- Ends the sideways swing of a robot's spray head: a finger on the turning spindle runs against it.
- Datum: the underside of a 6 mm aluminium plate, from which it hangs, and the spindle's axis.
- Its own axis is 36.5 mm from the spindle's. An M5 countersunk screw comes down through the plate and reaches 6 mm below it.
- The finger is 8 mm wide and passes 27.5 to 32.5 mm below the plate.
- A gear of 33 mm radius turns below, its top 33.5 mm under the plate.
- A fixed flange of 31 mm radius surrounds the spindle just under the plate.
- A clutch limits the spindle's drive to 3 N m.
- Dry, inside the hull. Each robot has two, so 400 a year.

Length is the tight dimension. The post must reach the finger but not the gear, which turns directly beneath it. At 31.5 mm it covers 4 of the finger's 5 mm and stays 2 mm clear of the gear.

A diameter of 10 mm leaves 0.5 mm to the flange beside it. The clutch's 3 N m arrives as about 85 N, some 29 mm below the plate, or 2.5 N m at the foot. Round the thread that is 27 MPa. The screw has to keep the foot from rocking. The foot bears on a ring, 9 mm across outside and 5.5 mm at the plate's screw hole, and to keep that shut all round takes about 1.6 kN of preload, well within an M5.

I turn it from 303 bar, part it off and face it to length. The M5 thread is blind, 10 mm deep, so the screw cannot bottom and the struck end stays solid. Both ends have 0.5 mm chamfers.

The model, in FreeCAD:

```python
"""Stop post, drawn upside down: z = 0 is the tapped foot, which meets the plate's underside, and +z points down from the plate."""

import FreeCAD as App
import Part
from FreeCAD import Vector

CORE = {3: 2.5, 4: 3.3, 5: 4.2, 8: 6.8}  # tapping drills
EDGE = 0.5  # lead-in chamfers
STOP_D = 10
STOP_L = 31.5
STOP_TAP = 10


def pillar(d, length):
    post = Part.makeCylinder(d / 2, length)
    rims = [e for e in post.Edges if isinstance(e.Curve, Part.Circle)]
    return post.makeChamfer(EDGE, rims)


d = 5
depth = STOP_TAP
drilled = 2

piece = pillar(STOP_D, STOP_L)
piece = piece.cut(Part.makeCylinder(d / 2, depth))
piece = piece.cut(Part.makeCylinder(CORE[d] / 2, depth + drilled))

result = piece
Part.show(result)
```
